A silicone dispensing valve needs its moving member, which opens when an air piston pushes it down 5 mm and draws glue back as it returns. Heights are from the foot of the valve body. Spring-energised PTFE seals for a 5 mm rod lie at 14.4 to 16.8 mm (the outlet) and at 106.6 to 109 mm, with a 5.0 mm guide bore from 109 to 117 mm. Their lips accept cones of up to about 20 degrees. A 1.2 mm washer with a 5.05 mm bore lies on each side of the lower seal, and below them the outlet widens to a 6.8 mm chamber, from 13.2 down to 2 mm. Glue at up to 7 bar fills the 7 mm bore between the two seals. The piston's end face is at 134 mm when shut, with an M4 thread 8 mm deep, and a 2 mm locknut goes under it; the piston gives up to 190 N. We build 300 valves a year.

One rod does both jobs: a full-diameter head plugs the lower seal, and a waist above it opens the way when the rod goes down. I turn it from 303 stainless and grind head and stem to 4.95 mm where the seals run, 0.05 mm under the guide bore.

The head ends at 17.3 mm, just above the lower seal. The waist above it is 3.2 mm thick and 11 mm long with its cones. Pushed down 5 mm, it spans the seal. Both cones and the tip are held to about 20 degrees, so the lips ride over them. On the way up the head closes the seal some 1.3 mm before the end, and the rest of the stroke draws back about 25 mm³.

Even if the head stuck, 190 N on the waist's 8 mm² is 24 MPa. The top 11 mm carries M4, which takes the locknut and 7 mm of the piston's thread.

The model, in build123d:

```python
"""Valve rod. Its head shuts the lower seal; pushed down, its waist opens it, and on the way back it draws the glue in"""

import math
from build123d import *

PX = (1, 0, 0)
NY = (0, -1, 0)
PZ = (0, 0, 1)
ADD, CUT = Mode.ADD, Mode.SUBTRACT
LEAD_IN = 0.5
RUN = 0.05


def frame(origin=(0, 0, 0), x=PX, z=PZ, on=Plane.XY):
    """A plane whose origin and axes are given in the plane that it stands on."""
    return Plane(on.location * Plane(origin, x_dir=x, z_dir=z).location)


VALVE_L = 111
VALVE_SOCKET = 18
ROD_D = 5
SEAL_L = 2.4
SEAL_WASHER_T = 1.2
LOWER_GLAND = VALVE_SOCKET - SEAL_L - 2 * SEAL_WASHER_T
VALVE_FLANGE_T = 6
POST_L = 25
ACTUATOR_Z = VALVE_L + VALVE_FLANGE_T + POST_L


def outline(points, plane=Plane.XY, voids=(), ports=()):
    """A sketch through points (x, y) or (x, y, corner radius), less voids of the same form and round ports (x, y, d)."""
    with BuildSketch(plane) as sketch:
        for loop, mode in ((points, ADD), *((void, CUT) for void in voids)):
            face = Face(Wire.make_polygon([p[:2] for p in loop]))
            for radius in {p[2] for p in loop if len(p) > 2}:
                face = face.fillet_2d(radius, [v for v in face.vertices() if any(p[2:] == (radius,) and math.dist(p[:2], (v.X, v.Y)) < 1e-6 for p in loop)])
            add(face if face.normal_at().Z > 0 else -face, mode=mode)
        for x, y, d in ports:
            with Locations((x, y)):
                Circle(d / 2, mode=CUT)
    return sketch.sketch


def turned(profile, plane=Plane.XY, mode=ADD):
    """A profile of (radius, z) revolved about the plane's z."""
    revolve(outline(profile, frame(z=NY, on=plane)), Axis(plane.origin, plane.z_dir), mode=mode)


ROD_R = (ROD_D - RUN) / 2
ROD_TIP, ROD_THREAD, ROD_TOP = LOWER_GLAND - 1, ACTUATOR_Z - 12, ACTUATOR_Z - 1
ROD_HEAD, WAIST_R, WAIST_L, WAIST_CONE = VALVE_SOCKET - 0.7, 1.6, 11, 2.4  # cones of 20 degrees
ROD_WAIST = [(r, ROD_HEAD + z) for r, z in ((ROD_R, 0), (WAIST_R, WAIST_CONE), (WAIST_R, WAIST_L - WAIST_CONE), (ROD_R, WAIST_L))]

r = ROD_R
with BuildPart() as part:
    turned([(0, ROD_TIP), (r - LEAD_IN, ROD_TIP), (r, ROD_TIP + 1.4), *ROD_WAIST, (r, ROD_THREAD - 1), (2, ROD_THREAD), (2, ROD_TOP - LEAD_IN), (2 - LEAD_IN, ROD_TOP), (0, ROD_TOP)])

result = part.part
```
